A folding propeller has two blades, each turning on a pivot between the hub's ear below and this part above. Heights count from the hub's underside.

- Pivots: 4 mm shoulder screws, 37 apart; the shoulder ends at 10.0, and a washer and locknut follow.
- Blade roots are 14 wide. The washers on them end at 8.1, where this part begins.
- The hub's middle block is 22 long and ends at 7.9.
- Two M3 socket screws, 12 apart, fix the hub to the motor. Their heads are 5.5 across and reach 9.9; they must go in and out with the propeller assembled.
- Each blade weighs 14 g, with its centre of mass 97 from the rotor axis, at up to 6,200 rpm.
- Each nut must set the friction of its own blade.

480 a year, outdoors.

At 6,200 rpm a blade pulls with 0.014 × 0.097 × 649² = 0.57 kN. Without a second support its pivot would be a cantilever; with this plate each side carries about 290 N.

The part is flat, so it is laser cut from 2.28 mm 6061-T6, and its two pivot holes are reamed to 4 mm to fit the shoulders. The shoulder reaches 1.9 mm into the plate, so the bearing pressure is 290 / (4 × 1.9) = 38 MPa.

Its outline is a slot shape 14 mm wide, as wide as the blade roots, with full rounds about the pivots so that the blades can fold. Two 5.8 mm holes let the motor screws' heads pass. They are the narrowest section: 290 / (8.2 × 2.28) = 16 MPa.

The plate rests on the blade washers and stays 0.2 mm clear of the hub's block, so each nut presses on its own blade.

CAD program (FreeCAD, mm):

```python
"""Hub plate. z = 0 is its underside, 8.1 above the hub's underside."""

import FreeCAD as App
import Part
from FreeCAD import Vector

PLATE = 2.28
PIVOT_R = 18.5
HUB_W = 14
HUB_SCREW_R = 6
HUB_CBORE = 5.8
PIVOT_D = 4


def hub_outline():
    r = HUB_W / 2
    top = Part.LineSegment(Vector(PIVOT_R, r, 0), Vector(-PIVOT_R, r, 0))
    left = Part.Arc(Vector(-PIVOT_R, r, 0), Vector(-PIVOT_R - r, 0, 0), Vector(-PIVOT_R, -r, 0))
    bottom = Part.LineSegment(Vector(-PIVOT_R, -r, 0), Vector(PIVOT_R, -r, 0))
    right = Part.Arc(Vector(PIVOT_R, -r, 0), Vector(PIVOT_R + r, 0, 0), Vector(PIVOT_R, r, 0))
    return Part.Face(Part.Wire([edge.toShape() for edge in (top, left, bottom, right)]))


def holes(x, diameter):
    return [Part.makeCylinder(diameter / 2, PLATE + 2, Vector(side * x, 0, -1)) for side in (-1, 1)]


part = hub_outline().extrude(Vector(0, 0, PLATE))
part = part.cut(holes(PIVOT_R, PIVOT_D) + holes(HUB_SCREW_R, HUB_CBORE))

result = part
Part.show(result)
```
